Two equal gears in a toy's gearbox are driven by one pinion between them, and each turns a crank shaft. I need that gear, 400,000 a year.

The pinion is PA6, with 10 teeth of module 0.5 and 20 degrees, shifted out by 0.3 module. Its axis is 10.1 mm from the gear's, and the ratio must be 3 to 1. Along the shaft the gear has 4.2 mm between its neighbours.

The shaft is a steel hexagon, 3 mm across flats, with one flat 0.35 mm deeper than the others. The gear must go on in one position only and stay without play. For timing, a jig's pin passes through a 1.4 mm hole in the gearbox's case and one of the same size in the gear, so it is a little thinner than that. The gear's hole lies 5.3 mm from the axis, on the side of the deep flat.

A slipping clutch limits the torque to about 75 mN m, and one gear may get all of it. It runs greased, at 86 rpm.

Three to one from 10 teeth makes 30. The material is acetal, which runs well against the nylon pinion, and moulding forms teeth, hexagon and timing hole together.

The teeth are shifted in by 0.1 module and thinned slightly, to leave backlash at the 10.1 mm centres. At 75 mN m the force on them is 75 / 7.5 = 10 N. Thinned and shifted in, a tooth is 0.83 mm thick at its root, and a load at its tip acts 1.05 mm above that. This brings the form factor down from the usual 0.36 to about 0.23. With a face of 3.7 mm the root sees about 10 / (3.7 × 0.5 × 0.23) = 23.5 MPa, well under the 65 MPa or so at which acetal yields. The face leaves 0.5 mm of the room between the neighbours.

The hexagonal hole repeats the deep flat and is 0.05 mm tighter than the shaft, with a lead-in.

A solid disc would shrink unevenly and pull the teeth out of round. A ring pocket 2 mm deep leaves a rim, web and hub of about 1.5 to 1.7 mm each. Only at the timing hole is the rim thinner: 0.75 mm is left there, under the gap between two teeth.

CAD program (FreeCAD, mm):

```python
"""Crank gear. The hexagon carries the torque. Along the shaft the gear is shut in between the clutch's flange and a crank. z runs along the shaft from the toy's middle, so the gear begins at 4.7."""

import math
import FreeCAD as App
import Part
from FreeCAD import Vector

PRESS = 0.05
MODULE = 0.5
PINION_TEETH = 10
WHEEL_TEETH = 30
ROOT_R = 0.15
DEDENDUM = 1.4
SHIFT, BACKLASH = {PINION_TEETH: 0.3, WHEEL_TEETH: -0.1}, 0.1  # off the wheels' teeth; contact ratio 1.4, and 1.1 with all bearing play taken up
CRANK_GEAR_X = (4.7, 8.4)
HEX_AF = 3
MASTER_FLAT, TIMING_R, TIMING_D = 0.35, 5.3, 1.4  # one flat of the hexagon lies deeper; a jig's pins pass through case and crank gears


def polar(radius, angle):
    return radius * math.cos(math.radians(angle)), radius * math.sin(math.radians(angle))


def spur(teeth, start, end):
    """Involute teeth of 20 degrees. Pinions are shifted out and wheels in."""
    shift, angle, thinning = SHIFT[teeth], math.radians(20), BACKLASH / MODULE * (teeth == WHEEL_TEETH)
    pitch = MODULE * teeth / 2
    base, root, tip = pitch * math.cos(angle), pitch - MODULE * (DEDENDUM - shift), pitch + MODULE * (1 + shift)

    def half(r):
        roll = math.acos(min(base / r, 1))
        return math.degrees((math.pi / 2 + 2 * shift * math.tan(angle) - thinning) / teeth + math.tan(angle) - angle - math.tan(roll) + roll)

    flank = [(root + up * ROOT_R, half(root) + math.degrees(out * ROOT_R / root)) for up, out in ((0, 1), (0.3, 0.3), (1, 0))]  # the root's fillet
    flank += [(r, half(r)) for r in (base, (base + tip) / 2, tip)]
    edges = []
    for k in range(teeth):
        at = 360 * k / teeth
        rise = [Vector(*polar(r, at - turn), start) for r, turn in flank]
        fall = [Vector(*polar(r, at + turn), start) for r, turn in reversed(flank)]
        next_rise = Vector(*polar(root, at + 360 / teeth - flank[0][1]), start)
        for points, following in ((rise, fall[0]), (fall, next_rise)):
            edges += [
                Part.Arc(*points[:3]).toShape(),
                Part.LineSegment(*points[2:4]).toShape(),
                Part.Arc(*points[3:]).toShape(),
                Part.LineSegment(points[-1], following).toShape(),
            ]
    return Part.Face(Part.Wire(edges)).extrude(Vector(0, 0, end - start))


def hexagon_corners(across):
    """A hexagon whose flat toward +y lies deeper than the others, so that it fits its hole in one position only."""
    corner, master = across / math.sqrt(3), across / 2 - MASTER_FLAT
    return [(corner, 0), *((way * (corner - master / math.sqrt(3)), master) for way in (1, -1)), *(polar(corner, angle) for angle in (180, 240, 300))]


def hexagon_hole(mouth, end):
    """With a lead-in on all six flats."""
    steps = ((mouth, 0.6), (mouth + 0.3, 0), (end, 0))
    wires = []
    for z, grow in steps:
        points = [Vector(*corner, z) for corner in hexagon_corners(HEX_AF - PRESS + grow)]
        wires.append(Part.makePolygon(points + points[:1]))
    return Part.makeLoft(wires, True, True)


start, end = CRANK_GEAR_X
gear = spur(WHEEL_TEETH, start, end)
gear = gear.cut(hexagon_hole(start, end))
gear = gear.cut(Part.makeCylinder(TIMING_D / 2, end - start, Vector(0, TIMING_R, start)))
groove = Part.makeCylinder(5.2, 2, Vector(0, 0, start)).cut(Part.makeCylinder(3.2, 2, Vector(0, 0, start)))

result = gear.cut(groove)
Part.show(result)
```
